A camera pod under a drone's nose tilts from ahead to straight down. You have its front half; the rear half meets it in the plane of the tilt axis. Datum: that axis at the pod's middle; x right as seen from ahead, y aft, z up.

- Bearings: 7.7 mm bores in two cheeks, whose inner faces stand at x ±13 and whose bores are 3.9 deep. In the middle of the right bore a 4.9 mm boss, level with the inner face, holds the servo's shaft.
- Camera: body 8.5 square and 3.9 deep, front face at y −7.2; 6 mm lens at x −3.
- Rear half: recesses 3.2 across and 0.65 deep at (4.6, ±5.8), each with a 1.4 mm screw from behind.
- Servo: x −1.5 to 9.9, z ±3.1, reaching forward to y −3.1; its 5.2 mm collar leaves to the right. Two cables leave to the left, all along the axis.
- A front plate, 21.4 x 12.8, has a 1.65 mm peg at x 7.6.
- The deck is 10.8 above the axis.

Torque is 7 mN·m at most. 100,000 a year.

Because the halves part in the tilt axis, each trunnion is half a cylinder on each side, and this half leaves a two-plate mould without a slide. I choose injection moulded ABS with walls of about 1.1 mm; the torque is only 7 mN·m.

The trunnions are 7.4 mm across, 0.3 under their bearings, and bored 5.4 mm for the servo's collar, the right cheek's boss and the cables. Their shoulders stop 0.2 mm short of the cheeks.

The lens has to look straight ahead, so the camera's square body goes into a pocket 8.6 mm square and rests on a flat seat. A chamfer leads it in.

Two screw bosses end in 0.6 mm spigots for the rear half's recesses. Two tapered tongues reach into that half as well and line up the side away from the screws. The body is 20.4 mm high at the split, so its top stays 0.6 mm below the level of the deck's underside, and it narrows toward the front.

The model, in CadQuery:

```python
"""Pod front."""

import math
import cadquery as cq

WALL = 1.1
DRAFT = 0.8
SEAM = 0.1                          # gap between mouldings that lie side by side
SMALL_SCREW = {"pilot": 1.1, "boss": 3.2}
POD_FRONT = [(0, 23.6, 20.4, 7.0), (-3.5, 23.4, 19.4, 6.9), (-7, 23.0, 16.9, 6.6), (-9.4, 22.4, 14.2, 6.2)]
POD_REAR = [(0, 23.6, 20.4, 7.0), (4.5, 23.4, 18.4, 5.9), (8.5, 23.2, 13.8, 4.0), (11.7, 22.9, 9.0, 2.0)]
HUB_RING_D, HUB_RING_X, TRUNNION_D, TRUNNION_BORE, TRUNNION_X = 14.6, 12.8, 7.4, 5.4, 14.4
POD_SCREWS, POD_SPIGOT, POD_TONGUE_X = [(4.6, 5.8), (4.6, -5.8)], (3.1, 0.6), -4.0      # two spigots and two tongues line the halves up
CAMERA, CAMERA_Y = (8.5, 3.9), -7.2                     # the front camera's body: side, depth; and its seat
LENS_X = -3.0
LENS_D = 6.0
SPOT_X = 7.6


def lean(height, angle=DRAFT):
    return abs(height) * math.tan(math.radians(angle))


def rectangle(x0, x1, y0, y1):
    return (*sorted((x0, x1)), *sorted((y0, y1)))


def inset(rect, d):
    """A rectangle, its sides moved inward by d."""
    x0, x1, y0, y1 = rect
    return x0 + d, x1 - d, y0 + d, y1 - d


# Sketches lie in x and z, heights run toward the nose (-y).

def tapered(lower, z0, upper, z1):
    wires = []
    for (x0, x1, y0, y1), z in ((lower, z0), (upper, z1)):
        corners = [(x0, y0), (x1, y0), (x1, y1), (x0, y1)]
        wires.append(cq.Wire.makePolygon([cq.Vector(x, -z, y) for x, y in corners], close=True))
    return cq.Workplane(obj=cq.Solid.makeLoft(wires, True))


def drafted(rect, z0, z1, angle=DRAFT):
    """A wall or pocket that has this outline at z0 and narrows toward z1."""
    return tapered(rect, z0, inset(rect, lean(z1 - z0, angle)), z1)


def pins(spots, d, z0, z1, angle):
    """Bosses or holes of diameter d at z0; they widen toward z1."""
    pin = cq.Solid.makeCone(
        d / 2, d / 2 + lean(z1 - z0, angle), abs(z1 - z0),
        cq.Vector(0, 0, z0), cq.Vector(0, 0, math.copysign(1, z1 - z0)),
    )
    return cq.Workplane("XZ").pushPoints(spots).eachpoint(lambda loc: pin.moved(loc), True)


def pod_body(rows, depth=0.0):
    """Half of the pod, from its split outward."""
    last = rows[-1][0]
    wires = []
    for y, w, h, r in rows:
        x, z = w / 2 - depth, h / 2 - depth
        if depth:
            r = max(r - depth, 0.25)
        wires.append(
            cq.Workplane("XZ", origin=(0, y * (1 - depth / abs(last)), 0))
            .moveTo(-x + r, -z)
            .lineTo(x - r, -z).tangentArcPoint((r, r))
            .lineTo(x, z - r).tangentArcPoint((-r, r))
            .lineTo(-x + r, z).tangentArcPoint((-r, -r))
            .lineTo(-x, -z + r).tangentArcPoint((r, -r))
            .close()
            .val()
        )
    return cq.Workplane(obj=cq.Solid.makeLoft(wires))


def pod_hub(s):
    """The front half of one hub ring and its trunnion."""
    profile = [(s * 8, 0), (s * TRUNNION_X, 0), (s * (TRUNNION_X - 0.1), TRUNNION_D / 2 - 0.3), (s * (TRUNNION_X - 0.4), TRUNNION_D / 2), (s * HUB_RING_X, TRUNNION_D / 2),
               (s * (HUB_RING_X - 0.15), HUB_RING_D / 2 - 0.4), (s * (HUB_RING_X - 0.55), HUB_RING_D / 2), (s * 8, HUB_RING_D / 2)]
    hub = cq.Workplane("XZ").polyline(profile).close().revolve(360, (0, 0, 0), (1, 0, 0))
    return hub.cut(cq.Workplane("XY").box(40, 20, 20).translate((0, 10, 0)))


front, pocket = -POD_FRONT[-1][0], CAMERA[0] / 2 + 0.05
frame = rectangle(LENS_X - pocket, LENS_X + pocket, -pocket, pocket)
room = pod_body(POD_FRONT, WALL / 2).union(pod_body(POD_REAR, WALL + SEAM))

# screw bosses, the camera's square pocket, and the tongues that enter the rear half
inside = (
    drafted(inset(frame, -WALL - 0.2), front, -CAMERA_Y - 2.8)
    .union(pins(POD_SCREWS, SMALL_SCREW["boss"], 0, front, DRAFT))
    .union(pins(POD_SCREWS, POD_SPIGOT[0], 0, -POD_SPIGOT[1], -5))
)
for x, z in POD_SCREWS:
    s = math.copysign(1, z)
    inside = (
        inside
        .union(drafted(rectangle(LENS_X + pocket, x, s * (pocket + 0.1), s * (pocket + WALL + 0.2)), front, -CAMERA_Y - 2.8))
        .union(drafted(rectangle(POD_TONGUE_X - 0.6, POD_TONGUE_X + 0.6, s * (pocket + 0.5), s * 12), front, -CAMERA_Y - 2.8, angle=0.6))
        .union(tapered(rectangle(POD_TONGUE_X - 0.54, POD_TONGUE_X + 0.54, s * (pocket + 0.6), s * 12), -CAMERA_Y - 2.8,
                       rectangle(POD_TONGUE_X - 0.48, POD_TONGUE_X + 0.48, s * 7.4, s * 12), -1.2))
    )
inside = inside.intersect(room)

part = (
    pod_body(POD_FRONT)
    .union(pod_hub(-1))
    .union(pod_hub(1))
    .cut(pod_body(POD_FRONT, WALL + 0.05))
    .union(inside)
)

# the camera's pocket, with a lead-in
part = part.cut(cq.Workplane("XZ").center(LENS_X, 0).rect(2 * pocket, 2 * pocket).extrude(-CAMERA_Y))
part = part.cut(drafted(frame, -CAMERA_Y - 2.4, -CAMERA_Y - 2.8, angle=-35))

# screw holes, chamfered at the mouth
part = part.cut(pins(POD_SCREWS, SMALL_SCREW["pilot"] + 0.05, -POD_SPIGOT[1], 4.6, -0.6))
part = part.cut(pins(POD_SCREWS, SMALL_SCREW["pilot"] + 2 * 0.2, -POD_SPIGOT[1], -POD_SPIGOT[1] + 0.3, -45))

# trunnion bores
for s in (-1, 1):
    part = part.cut(cq.Workplane("YZ", origin=(s * 9.5, 0, 0)).circle(TRUNNION_BORE / 2).extrude(s * (TRUNNION_X - 9.5)))

# lens and spot openings
for x, d in ((LENS_X, LENS_D + 0.2), (SPOT_X, 1.8)):
    part = part.cut(cq.Workplane("XZ", origin=(x, 3 - front, 0)).circle(d / 2).extrude(3))

result = part
```
